Rear half of a round robot's cover, 500 mm across, Z = 42 to 311 from the floor. Datum: robot centre, X forward.
- Deck: radius 246.5, Z308–311. Bottom plate: radius 245, Z51–55. Two people may lift the 28 kg robot by its covers.
- The front cover ends at X0; its 1.2 mm lips reach 4 mm behind, at Y±247.1 to 248.3.
- Bracket faces with 3.5 mm screws: (-125,±202,75), (-211,±108,291). The brackets are 3 mm thick, with a 3.2 mm hole 7.5 mm from each screw, toward the cover's mid height.
- Side spacers, M3, end at Y±244: X-14.5, Z113.5/181.5/249.5. Clip-on strips, 28.1 x 219.2 mm, hide them; each has four hooks, 10 mm wide, that catch at Y±241, Z86.5/141.5/221.5/276.5.
- Charging strips, 80 x 10 mm, slide through at Z74 and Z102.
- Switches at X-226, Z268: Y0 (16 mm), Y-40 (20 mm), Y40 (8 mm).
- Stop button, 16 mm, 40 mm head: Z238, facing 29 degrees right of straight back.
- 1,000 yearly.

At 1,000 a year a mould pays, because it forms pocket, bosses and ledges in one shot. I use 3 mm ABS that draws straight back, with 0.6 degrees of draft on the inner features. Only the recesses for the side strips need slides.

The switches sit in a 124 x 44 mm pocket. The stop button has a round dish with a 45 degree wall. As the button faces 29 degrees off the pull, that wall still has 16 degrees to draw, and fingers get room round the head.

Ribs 1.8 mm thick reach in to radius 242, under the edges of deck and plate, so lifting loads bear there and not on screws. The screw bosses stand in 24 mm gussets, each with a peg that stops its bracket turning.

Flat pads at Y = ±244 meet the spacers, and their countersunk screws vanish under the strips. The charging slots are about 86 x 15 mm, nearly 3 mm clear at each end of a strip.

The model, in build123d:

```python
"""Rear shell."""

from functools import cache
from math import radians, sqrt, tan
from build123d import *

SIDES = (1, -1)  # left, right
UP = (0, 0, 1)
FORE = (1, 0, 0)
AFT = (-1, 0, 0)
ON_BASE = (Align.CENTER, Align.CENTER, Align.MIN)
CLEAR = {3: 3.4, 4: 4.5, 5: 5.5, 6: 6.6}  # ISO 273 medium
BODY_R, HEIGHT, SKIRT_Z = 250, 311, 42
WALL, DRAFT = 3, 0.6
INNER_R = BODY_R - WALL
EDGE_R = 1
SEAM_GAP = 0.5
LIP_L = 4
RIB_T = 1.8
HOOK_W = 10
STRIP_Z, STRIP_W, STRIP_H, STRIP_R = 181.5, 29, 220, 6
STRIP_T, STRIP_SEAT_Y, SEAM_PAD_Y, STRIP_CATCH_Y = 1.5, 246.8, 244, 241
SEAM_X, SEAM_SCREWS, STRIP_HOOKS = -14.5, (-68, 0, 68), (40, 95)
BOSS_D = 7
BOSS_HOLE = 2.9
PEG_D = 3
PEG_PITCH = 7.5
GUSSET_H = 24  # ties boss and peg to the drum
LEDGE_R, LEDGE_END_X, LEDGE_GAP_YS, LEDGE_PLAY = 242, 80, (75, 175), 0.6  # no ledge from Y = 75 to 175 on either side
PANEL_X, PANEL_Z, PANEL_W, PANEL_H, PANEL_PITCH = -226, 268, 124, 44, 40  # rear switch pocket, just under the rim
BUTTON_D = 16
SWITCH_D = 20
JACK_D = 8
MUSHROOM_ANGLE, MUSHROOM_Z = -151, 238  # the stop button, high on the right rear quarter
MUSHROOM_H = 24
MUSHROOM_PROUD = 7
DISH_D = 48
DECK_T = 3
DECK_Z = HEIGHT - DECK_T
TAIL_SCREWS = [(-194, s * 108) for s in SIDES]
PLATE_R, PLATE_Z, PLATE_T = 245, 51, 4
FLOOR_Z = PLATE_Z + PLATE_T
BRACKET_T = 3
BRACKET_REACH = 17
BOSS_RISE = 17
SKIRT_X = 108
SKIRT_Y = 202
SKIRT_FLOAT, SHELL_LIFT = 3, 1  # a shell slides on low and is drawn up to the deck; its skirt brackets stay clear of the plate
CONTACT_Z = 88
CONTACT_PITCH = 28
CONTACT_L = 80
CONTACT_W = 10
MUSHROOM_WAY = Vector(FORE).rotate(Axis.Z, MUSHROOM_ANGLE)
DISH_FLOOR = Plane(MUSHROOM_WAY * (BODY_R + MUSHROOM_PROUD - MUSHROOM_H) + Vector(0, 0, MUSHROOM_Z), UP, MUSHROOM_WAY)
SKIRT_BOSSES = {e: [(e * (SKIRT_X + BRACKET_REACH), s * SKIRT_Y, FLOOR_Z + SKIRT_FLOAT + BOSS_RISE) for s in SIDES] for e in SIDES}
REAR_BOSSES = SKIRT_BOSSES[-1] + [(x - BRACKET_REACH, y, DECK_Z - BOSS_RISE) for x, y in TAIL_SCREWS]


def facing(x, y, z, way):
    return Location(Plane((x, y, z), z_dir=way))


def seam(side):
    """From the left seam at the strip's mid height to either seam."""
    return Pos(0, 0, STRIP_Z) * Rot(90 - 90 * side, 0, 0)


def nearest(sketch, point):
    return sketch.vertices().sort_by_distance(Vector(point))[0]


def outline(plane, *corners):
    """A closed outline; a third number rounds that corner."""
    with BuildSketch(plane) as profile:
        Polygon(*[c[:2] for c in corners], align=None)
        for corner in corners:
            if len(corner) > 2:
                fillet(nearest(profile, corner[:2]), corner[2])
    return profile.sketch


def circles(plane, d, points):
    with BuildSketch(plane) as pattern:
        with Locations(*points):
            Circle(d / 2)
    return pattern.sketch


def pierce(d, points, plane=Plane.XY):
    """Holes right through the piece in hand."""
    extrude(circles(plane, d, points), amount=2 * BODY_R, both=True, mode=Mode.SUBTRACT)


def block(xs, ys, zs, mode=Mode.ADD):
    with Locations(tuple(sum(span) / 2 for span in (xs, ys, zs))):
        Box(*(abs(b - a) for a, b in (xs, ys, zs)), mode=mode)


def half_drum(end, inside=False):
    """The front (1) or rear (-1) half of the drum, or of the room in it, which is open above and below."""
    low, high, r, edge = (0, HEIGHT + SKIRT_Z, INNER_R, ()) if inside else (SKIRT_Z, HEIGHT, BODY_R, (EDGE_R,))
    with BuildPart() as drum:
        revolve(outline(Plane.YZ, (0, low), (-end * r, low, *edge), (-end * r, high, *edge), (0, high)), Axis.Z, 180)
    return drum.part


def round_bar(r):
    """The drum out to r, far past both ends."""
    return Solid.make_cylinder(r, 4 * HEIGHT, Plane((0, 0, -2 * HEIGHT), AFT, UP))


def screw_bosses(places):
    """Cored bosses that stand on the inside of the drum along the tool's pull."""
    with BuildPart() as bosses:
        for x, y, z in places:
            length = sqrt(INNER_R**2 - (abs(y) - BOSS_D) ** 2) - abs(x) + 1
            with Locations(facing(x, y, z, FORE if x > 0 else AFT)):
                Cone(BOSS_D / 2, BOSS_D / 2 + length * tan(radians(DRAFT)), length, align=ON_BASE)
                Cone(BOSS_HOLE / 2, BOSS_HOLE / 2 - length * tan(radians(DRAFT)), length, align=ON_BASE, mode=Mode.SUBTRACT)
        add(round_bar(INNER_R + 0.5), mode=Mode.INTERSECT)
    return bosses.part


def bracket_seats(bosses, t):
    """Bosses, each in an upright gusset that its bracket bears on, with a peg toward the drum's mid height that reaches through a bracket t thick."""
    with BuildPart() as seats:
        for x, y, z in bosses:
            end, tip = (1 if x > 0 else -1), abs(x) - t
            length = sqrt(INNER_R**2 - (abs(y) - PEG_D) ** 2) - tip + 1
            with Locations(facing(end * tip, y, z + (PEG_PITCH if z < STRIP_Z else -PEG_PITCH), (end, 0, 0))):
                Cone(PEG_D / 2, PEG_D / 2 + length * tan(radians(DRAFT)), length, align=ON_BASE)
            add([drafted((end * (tip + length), x), (y - RIB_T / 2, y + RIB_T / 2), (z + s * (BOSS_D / 2 - 1), z + s * GUSSET_H / 2), end * (tip + length)) for s in SIDES])
        add(round_bar(INNER_R + 0.5), mode=Mode.INTERSECT)
        add(screw_bosses(bosses))
    return seats.part


def ledges(end):
    """Ribs under the edges of deck and bottom plate, by which the shell lifts the frame. In its middle it forks over the plate, and stands on it when pressed down hard."""
    rib = lambda z, below=INNER_R + 0.5, above=INNER_R + 0.5: [(below, z), (LEDGE_R, z + 0.15), (LEDGE_R, z + RIB_T - 0.15), (above, z + RIB_T)]
    under, over, throat = PLATE_Z - LEDGE_PLAY - RIB_T, FLOOR_Z + SHELL_LIFT + LEDGE_PLAY, PLATE_R + 1
    fork = rib(under, above=throat) + rib(over, below=throat)
    middle, flanks = [(-LEDGE_GAP_YS[0], LEDGE_GAP_YS[0])], [(s * LEDGE_GAP_YS[1], s * BODY_R) for s in SIDES]
    with BuildPart() as ribs:
        for section, bands in ((rib(DECK_Z - RIB_T), middle + flanks), (rib(under), flanks), (fork, middle)):
            with BuildPart():
                revolve(outline(Plane.YZ, *[(-end * r, z) for r, z in section]), Axis.Z, 180)
                add(Compound([drafted((end * BODY_R, end * LEDGE_END_X), ys, (0, HEIGHT), end * BODY_R) for ys in bands]), mode=Mode.INTERSECT)
    return ribs.part


def drafted(xs, ys, zs, at):
    """A block that thins by the draft from the first x to the second, with the section ys by zs where x is at."""
    grow = 2 * abs(at - xs[0]) * tan(radians(DRAFT))
    with BuildPart() as wedge:
        with BuildSketch(Plane((xs[0], sum(ys) / 2, sum(zs) / 2), (0, 1, 0), (xs[1] - xs[0], 0, 0))):
            Rectangle(abs(ys[1] - ys[0]) + grow, abs(zs[1] - zs[0]) + grow)
        extrude(amount=abs(xs[1] - xs[0]), taper=DRAFT)
    return wedge.part


def switch_pocket(grow):
    with BuildPart() as pocket:
        for x, flare in ((PANEL_X + grow, 0), (-BODY_R - 5, 1.5)):
            with BuildSketch(Plane.YZ.offset(x)):
                with Locations((0, PANEL_Z)):
                    RectangleRounded(PANEL_W + 2 * (grow + flare), PANEL_H + 2 * (grow + flare), 12 + grow + flare)
        loft(ruled=True)
    return pocket.part


def stop_dish(grow):
    """The stop button's seat, whose 45 degree wall leaves room for fingers and draws astern."""
    floor = DISH_D / 2 + grow * tan(radians(45 / 2))
    with BuildPart() as dish:
        with Locations(DISH_FLOOR.offset(-grow)):
            Cone(floor, floor + MUSHROOM_H, MUSHROOM_H, align=ON_BASE)
    return dish.part


@cache
def rear_form(inside=False):
    with BuildPart() as form:
        add(half_drum(-1, inside))
        add(switch_pocket(WALL * inside), mode=Mode.SUBTRACT)
        add(stop_dish(WALL * inside), mode=Mode.SUBTRACT)
    return form.part


def strip_outline(y, gap, front):
    back, top = gap - STRIP_W, STRIP_H / 2 - gap
    return outline(Plane.XZ.offset(-y), (front, -top), (front, top), (back, top, STRIP_R - gap), (back, -top, STRIP_R - gap))


@cache
def strip_seat():
    """The recess for a side strip, with the seam screws' countersinks and the slots for its hooks."""
    with BuildPart() as seat:
        extrude(strip_outline(STRIP_SEAT_Y, 0, 0), amount=2 * WALL, dir=(0, 1, 0), taper=-1)
        with Locations(*[facing(SEAM_X, STRIP_SEAT_Y, z, (0, -1, 0)) for z in SEAM_SCREWS]):
            Cylinder(CLEAR[3] / 2, WALL, align=ON_BASE)
            Cone(3.36, CLEAR[3] / 2, 3.36 - CLEAR[3] / 2, align=ON_BASE)  # ISO 10642 M3
        for s in SIDES:
            for z in STRIP_HOOKS:
                block((SEAM_X - HOOK_W / 2 - 0.2, SEAM_X + HOOK_W / 2 + 0.2), (STRIP_SEAT_Y - WALL, BODY_R), (s * (z - 3), s * z))
    return seat.part


@cache
def seam_pad():
    """The flat pad behind a strip's recess, and the ribs that its hooks catch on."""
    with BuildPart() as pad:
        add(drafted((-80, -SEAM_GAP), (SEAM_PAD_Y, BODY_R), (-STRIP_H / 2 - WALL, STRIP_H / 2 + WALL), SEAM_X))
        add([drafted((-65, -5), (STRIP_CATCH_Y, BODY_R), (s * z, s * (z + RIB_T)), SEAM_X - HOOK_W) for s in SIDES for z in STRIP_HOOKS])
        add(round_bar(INNER_R + 0.5), mode=Mode.INTERSECT)
    return pad.part


BUTTON_HOLE = BUTTON_D + 0.5
PANEL_HOLES = {0: BUTTON_HOLE, -PANEL_PITCH: SWITCH_D + 0.5, PANEL_PITCH: JACK_D + 0.3}

with BuildPart() as shell:
    add(rear_form())
    add(rear_form(inside=True), mode=Mode.SUBTRACT)
    split(bisect_by=Plane.YZ.offset(-SEAM_GAP), keep=Keep.BOTTOM)
    add([seam(s) * seam_pad() for s in SIDES])
    add([seam(s) * strip_seat() for s in SIDES], mode=Mode.SUBTRACT)
    add([drafted((0, -LIP_L - SEAM_GAP), (s * (STRIP_SEAT_Y - 0.2), s * (BODY_R - STRIP_T)), (0, 2 * HEIGHT), 0) for s in SIDES], mode=Mode.SUBTRACT)
    add([bracket_seats(REAR_BOSSES, BRACKET_T), ledges(-1)])
    extrude(circles(DISH_FLOOR, BUTTON_HOLE, [(0, 0)]), amount=-WALL, mode=Mode.SUBTRACT)
    for y, d in PANEL_HOLES.items():
        pierce(d, [(y, PANEL_Z)], Plane.YZ)
    with BuildSketch(Plane.YZ.offset(2 * WALL - INNER_R)):
        with Locations(*[(0, CONTACT_Z + s * CONTACT_PITCH / 2) for s in SIDES]):
            RectangleRounded(CONTACT_L + 6, CONTACT_W + 5, 3)
    extrude(amount=-4 * WALL, taper=1, mode=Mode.SUBTRACT)

result = shell.part
```
